Design the link between handle and pawl in one pole of a 125 A breaker. It pushes the contacts shut, and must end past centre so that the handle stays at ON.

The origin is the handle's axis; heights are from the pole's middle plane.
- Handle: a drum whose face is at height 5.8 mm, with a blind hole 1.3 mm wide and 3.1 mm deep at radius 5. The hole moves from (2.5, 4.3) at OFF to (4.7, -1.7) at ON.
- Pawl: its face is at height 4.6 mm, with a blind hole 1.3 mm wide and 2.2 mm deep. That moves from (16.2, -3.3) to (20.3, -3.2).
- A rib of the case's cover passes over the link at height 8.8 mm.

Both holes open toward the cover. The push is estimated at up to 26 N. The breaker works dry, at up to 40 °C outside its case. Yearly need: 6,000.

Both holes face the same way, so a staple of round wire does the job: two legs and a span, bent from 1.2 mm wire with no joint. The legs are 15.64 mm apart, which fits the holes at OFF and at ON. At ON the crank stands 11° past the line to the pawl, so the push holds the handle there.

The span's axis is at height 7.9 mm. One leg goes 3 mm into the drum and the other 2.1 mm into the pawl. The cover's rib is only 0.3 mm above the wire, so neither leg can climb out, and no clip is needed.

The offset span bends the wire. From the middle of the pawl's hole the lever is about 4.4 mm, so the stress is 26 x 4.4 / 0.17 mm³, or about 670 MPa. Soft wire would stay bent, hence spring-hard stainless steel. The bends have a 2.4 mm centreline radius, twice the wire's diameter.

The model, in CadQuery:

```python
"""Main rod. The origin is on the axis of the drum's leg, not on the handle's axis; X runs along the span to the pawl, and Z is the height from the pole's middle plane."""

import math
import cadquery as cq

ROD_D = 1.2
ROD_R = 2.4
ROD_DEPTH = 3
ROD_END = 2.5
POST = (11, 42)
OPEN_ANGLE = 15
PIN = (3, 11.5)


class Frame:
    """The sizes of one kind of breaker, with those that follow from them."""

    def __init__(self, hub, hub_w, shift, crank, crank_r, rod_z, eye, lift):
        self.hub_w = hub_w
        self.rod_z = rod_z
        self.post = (POST[0] + shift, POST[1])
        self.crank_pin = polar(crank_r, crank, hub)
        self.pin = turned(PIN, OPEN_ANGLE, self.post)
        self.rod_eye = polar(math.dist(PIN, eye), heading(PIN, eye) + OPEN_ANGLE - lift, self.pin)
        self.rod_l = math.dist(self.crank_pin, self.rod_eye)


def polar(radius, angle, centre=(0, 0)):
    return (centre[0] + radius * math.cos(math.radians(angle)), centre[1] + radius * math.sin(math.radians(angle)))


def heading(start, end):
    return math.degrees(math.atan2(end[1] - start[1], end[0] - start[0]))


def turned(point, angle, centre=(0, 0)):
    return polar(math.hypot(*point), heading((0, 0), point) + angle, centre)


MAIN = Frame(
    hub=(-11, 55), hub_w=11.6,
    shift=-2, crank=60, crank_r=5, rod_z=7.9, eye=(-1, 9.8), lift=8,
)
f = MAIN

start = (0, 0, f.hub_w / 2 - ROD_DEPTH)
path = (
    cq.Workplane("XZ")
    .moveTo(0, start[2])
    .lineTo(0, f.rod_z - ROD_R)
    .tangentArcPoint((ROD_R, f.rod_z), relative=False)
    .lineTo(f.rod_l - ROD_R, f.rod_z)
    .tangentArcPoint((f.rod_l, f.rod_z - ROD_R), relative=False)
    .lineTo(f.rod_l, ROD_END)
)
link = cq.Workplane("XY", origin=start).circle(ROD_D / 2).sweep(path)

result = link
```
